- Tows the upper end of a cable chain beside a vertical carriage. 60 a year, up to 500 mm/s; the chain and its cable weigh only a few newtons.
- Datum: the lower of two M3 threads in the table's left side; x to the left from the outer face of the flag that lies on that side, y forward, z up.
- Second thread at z 12. The threads are 5.5 mm deep, behind a 2.28 mm flag that this part clamps. Toward the back the flag bends out to the left, as far as x 14.2: its inner radius starts at y -6, and its arm's front face is at y -8.
- Chain end: 24 wide, centred at x 52.2. It lies on a face at y 26 that looks forward, with M3 screws at z 2.5 and 10. Its first hinge is at z 19, and the link above it swings back over that face.
- A sensor plate, adjusted now and then, fills the space in front of y 5.5 out to x 21.2. From there it shifts only to the right, by up to 15.5 mm. It must move without this part being loosened.

The chain hangs outside and ahead of the table, with the sensor plate in between. So the bracket goes round it. A tongue 9 mm thick passes behind the plate with 2 mm of air, a leg 10 mm thick comes forward 1 mm beyond the plate's edge, and an arm 7 mm thick carries the chain's end. The sensor plate never touches it.

All of this is one outline, 28 mm high, so it is milled from a 6061-T6 block mostly from one side. A bent sheet would need several bends in little space.

The M3 screws run the length of tongue and leg, 32.2 mm, and their heads sink 4 mm. A 35 mm screw then reaches 4.5 mm into the table, past the flag. The load is small, so two M3 are enough.

The arm's top is cut down by 7 mm and ends 4 mm below the first hinge, out of the bending link's way. A spare M4 thread sits in the leg's front end.

The part in CadQuery (millimetres):

```python
"""Moving chain bracket.

x = 0 is the carriage's middle and z = 0 this part's underside. The brief's datum lies at (-39.78, -18.5, 6);
its x (left) runs along -x here, and its y (forward) along -y.
"""

import cadquery as cq

SIDES = (-1, 1)
PITCH = {2.5: 0.45, 3: 0.5, 4: 0.7, 5: 0.8, 6: 1, 8: 1.25}  # metric coarse threads
CLEAR = {2.5: 2.9, 3: 3.4, 4: 4.5, 5: 5.5, 8: 9}  # their clearance holes
COUNTERBORE = {3: (6, 3.2), 4: (7.5, 4.4), 8: (14, 9)}  # across and deep, for socket heads

CARRIAGE_Z = 161
SLIDER_FRONT = -13
TABLE_W = 75
WING_FRONT = -24
FLAG_Z = 37
FLAG_SCREW_Y = -18.5
FLAG_SCREW_PITCH = 12
FLAG_SCREWS = [(FLAG_SCREW_Y, FLAG_Z + s * FLAG_SCREW_PITCH / 2) for s in SIDES]  # M3, y and z
ADAPTER_X = (-61, 45)
CHAIN_X = -92
LINK_H = 15
MOVING_PIVOT = (-52, 211)
END_SCREW_AT = (9, 16.5)
FLAG_T = 2.28
TOW_Z, TOW_H, TOW_FRONT = 186, 28, -57
TOW_LEG, TOW_ARM, TOW_REACH = (ADAPTER_X[0] - 11, ADAPTER_X[0] - 1), 7, CHAIN_X - 6
TOW_SEAT = MOVING_PIVOT[0] + LINK_H / 2
TONGUE_X, TONGUE_Y = -TABLE_W / 2 - FLAG_T, (WING_FRONT + 2, SLIDER_FRONT)  # behind the sensor plate
TOW_STEP_X, TOW_STEP = -77, 7  # the arm is lower, to clear the first link as it bends
TOW_OUTLINE = [(TOW_LEG[0], TOW_FRONT), (TOW_LEG[1], TOW_FRONT), (TOW_LEG[1], TONGUE_Y[0]), (TONGUE_X, TONGUE_Y[0]), (TONGUE_X, TONGUE_Y[1]),
               (TOW_LEG[0], TONGUE_Y[1]), (TOW_LEG[0], TOW_SEAT + TOW_ARM), (TOW_REACH, TOW_SEAT + TOW_ARM), (TOW_REACH, TOW_SEAT),
               (TOW_LEG[0], TOW_SEAT)]
TOW_FILLET = 3.5
TOW_SCREWS, TOW_SINK = [(z + CARRIAGE_Z - TOW_Z, y) for y, z in FLAG_SCREWS], 4  # M3, z and y
TOW_CHAIN_SCREWS = [(CHAIN_X, MOVING_PIVOT[1] - s - TOW_Z) for s in END_SCREW_AT]  # M3, x and z
TOW_SPARE, TOW_SPARE_THREAD = (sum(TOW_LEG) / 2, TOW_FRONT, TOW_H / 2), 8  # M4


def drill_depth(size, depth):
    """How deep a blind thread's core hole goes."""
    return depth + 2.5 * PITCH[size]


def core(size):
    return round(size - PITCH[size] + 0.01, 1) if size > 3 else size - PITCH[size]


# the inner corners, where the arm and the tongue meet the leg
inner_corners = cq.selectors.BoxSelector(
    (TOW_LEG[0] - 1, TOW_SEAT - 1, 0), (TOW_LEG[1] + 1, TONGUE_Y[0] + 1, TOW_H)
)
step = cq.Workplane("XY", origin=(TOW_REACH, TOW_FRONT, TOW_H - TOW_STEP)).box(
    TOW_STEP_X - TOW_REACH, TONGUE_Y[1] - TOW_FRONT, TOW_STEP, centered=False
)

result = (
    cq.Workplane("XY")
    .polyline(TOW_OUTLINE)
    .close()
    .extrude(TOW_H)
    .edges("|Z")
    .edges(inner_corners)
    .fillet(TOW_FILLET)
    .cut(step)
    # sensor plate screws, from the left
    .copyWorkplane(cq.Workplane("ZY", origin=(TOW_LEG[0], 0, 0)))
    .pushPoints(TOW_SCREWS)
    .cboreHole(CLEAR[3], COUNTERBORE[3][0], TOW_SINK)
    # chain screws, from the front
    .copyWorkplane(cq.Workplane("XZ", origin=(0, TOW_SEAT, 0)))
    .pushPoints(TOW_CHAIN_SCREWS)
    .hole(3, TOW_ARM)
    # spare thread in the leg's front
    .copyWorkplane(cq.Workplane("XZ", origin=TOW_SPARE))
    .pushPoints([(0, 0)])
    .cboreHole(core(4), 4, TOW_SPARE_THREAD, drill_depth(4, TOW_SPARE_THREAD))
)
```
